We need the weatherproof insulating cover for the core of a 12 kV outdoor fuse cutout, 20,000 a year. All positions are from the core's middle, with plus toward the top.

The core is a 28 mm glass-epoxy rod. A steel cap, 38 mm across, covers each end from ±137 outward, and a 34 mm spigot on it reaches 4 mm further in. An aluminium sleeve, also 38 mm, runs from −12.5 to +24.5. Its last 4 mm at each end are turned to 34 mm, and two channels 8 wide and 3 deep run along it. An earthed band 28 mm wide grips the sleeve at +6, on bare metal.

Both caps are live. Give at least 250 mm of creepage from each cap to the sleeve, and at least 3 mm of cover on the rod. Water must not reach the rod at any joint. Expect sun, rain and dirt.

The straight distance from sleeve to upper cap is only 116.5 mm, so the surface has to be folded. I use silicone rubber, injected round the primed rod with its fittings already crimped on. The rubber bonds to the primed rod, but not to bare metal, and water would creep under a loose lap to the rod. So the caps' spigots, the sleeve's turned ends and its two channels must be primed as well before the shot.

The stem is 38 mm across, flush with the metal, which leaves 5 mm over the rod. It laps the 34 mm spigots by 4 mm, 2 mm thick, and so closes the joints. Rubber also fills the sleeve's two channels, so both halves come from one shot.

Each side has five sheds at a pitch of 22 mm, 88 and 78 mm across in turn. That brings the shorter side to about 300 mm. The sheds taper on one face, from 9 or 7 mm at the root to 3 mm at the rim, which helps them out of the mould. Rims are rounded and roots have 2.5 mm fillets. A small bead stands beside each edge of the band.

The part in CadQuery (millimetres):

```python
"""Housing."""

import cadquery as cq

HOUSING_L = 274
TRUNK_D = 38
ROD_D = 28
SLEEVE_L, CHANNEL_W, CHANNEL_H = 37, 8, 3  # the band grips bare metal; the rubber runs through two channels
SHED_DS, SHED_PITCH, SHED_STARTS = (88, 78, 88, 78, 88), 22, (-121, 29.5)
SHED_ROOT, SHED_RIM = {88: 9, 78: 7}, 3
SPIGOT_D, SPIGOT_L = 34, 4  # the rubber seals over the fittings' ends
BAND_X = 6
BAND_W = 28

trunk = TRUNK_D / 2


def add_sheds(outline, start):
    for k, d in enumerate(SHED_DS):
        x = start + k * SHED_PITCH
        outline = (
            outline.lineTo(x, trunk)
            .lineTo(x, d / 2)
            .lineTo(x + SHED_RIM, d / 2)
            .lineTo(x + SHED_ROOT[d], trunk)
        )
    return outline


def make_centre_sleeve():
    start = BAND_X - SLEEVE_L / 2
    channels = (
        cq.Workplane("YZ", origin=(start, 0, 0))
        .rarray(TRUNK_D, 1, 2, 1)
        .rect(2 * CHANNEL_H, CHANNEL_W)
        .extrude(SLEEVE_L)
        .edges("|X")
        .fillet(0.5)
    )
    body = (
        cq.Workplane("YZ", origin=(start + SPIGOT_L, 0, 0))
        .circle(TRUNK_D / 2)
        .extrude(SLEEVE_L - 2 * SPIGOT_L)
    )
    return (
        cq.Workplane("YZ", origin=(start, 0, 0))
        .circle(SPIGOT_D / 2)
        .extrude(SLEEVE_L)
        .union(body)
        .cut(channels)
    )


profile = cq.Workplane("XY").moveTo(-HOUSING_L / 2, trunk)
profile = add_sheds(profile, SHED_STARTS[0])
for x in (BAND_X - (BAND_W + 3) / 2, BAND_X + (BAND_W + 3) / 2):  # beads beside the band
    profile = profile.lineTo(x - 0.8, trunk).threePointArc((x, trunk + 0.8), (x + 0.8, trunk))
profile = add_sheds(profile, SHED_STARTS[1])
profile = (
    profile.lineTo(HOUSING_L / 2, trunk)
    .lineTo(HOUSING_L / 2, SPIGOT_D / 2)
    .lineTo(HOUSING_L / 2 - SPIGOT_L, SPIGOT_D / 2)
    .lineTo(HOUSING_L / 2 - SPIGOT_L, ROD_D / 2)
    .lineTo(-HOUSING_L / 2 + SPIGOT_L, ROD_D / 2)
    .lineTo(-HOUSING_L / 2 + SPIGOT_L, SPIGOT_D / 2)
    .lineTo(-HOUSING_L / 2, SPIGOT_D / 2)
    .close()
)
housing = profile.revolve(360, (0, 0, 0), (1, 0, 0))

# shed rims
housing = (
    housing.edges("%CIRCLE")
    .filter(lambda e: e.radius() > trunk + 1)
    .fillet(1.4)
)
# shed roots, not the beads or the housing's ends
housing = (
    housing.edges("%CIRCLE")
    .filter(
        lambda e: abs(e.radius() - trunk) < 0.01
        and abs(e.Center().x) < HOUSING_L / 2 - 1
        and abs(e.Center().x - BAND_X) > BAND_W / 2 + 3
    )
    .fillet(2.5)
)

result = housing.cut(make_centre_sleeve())
```
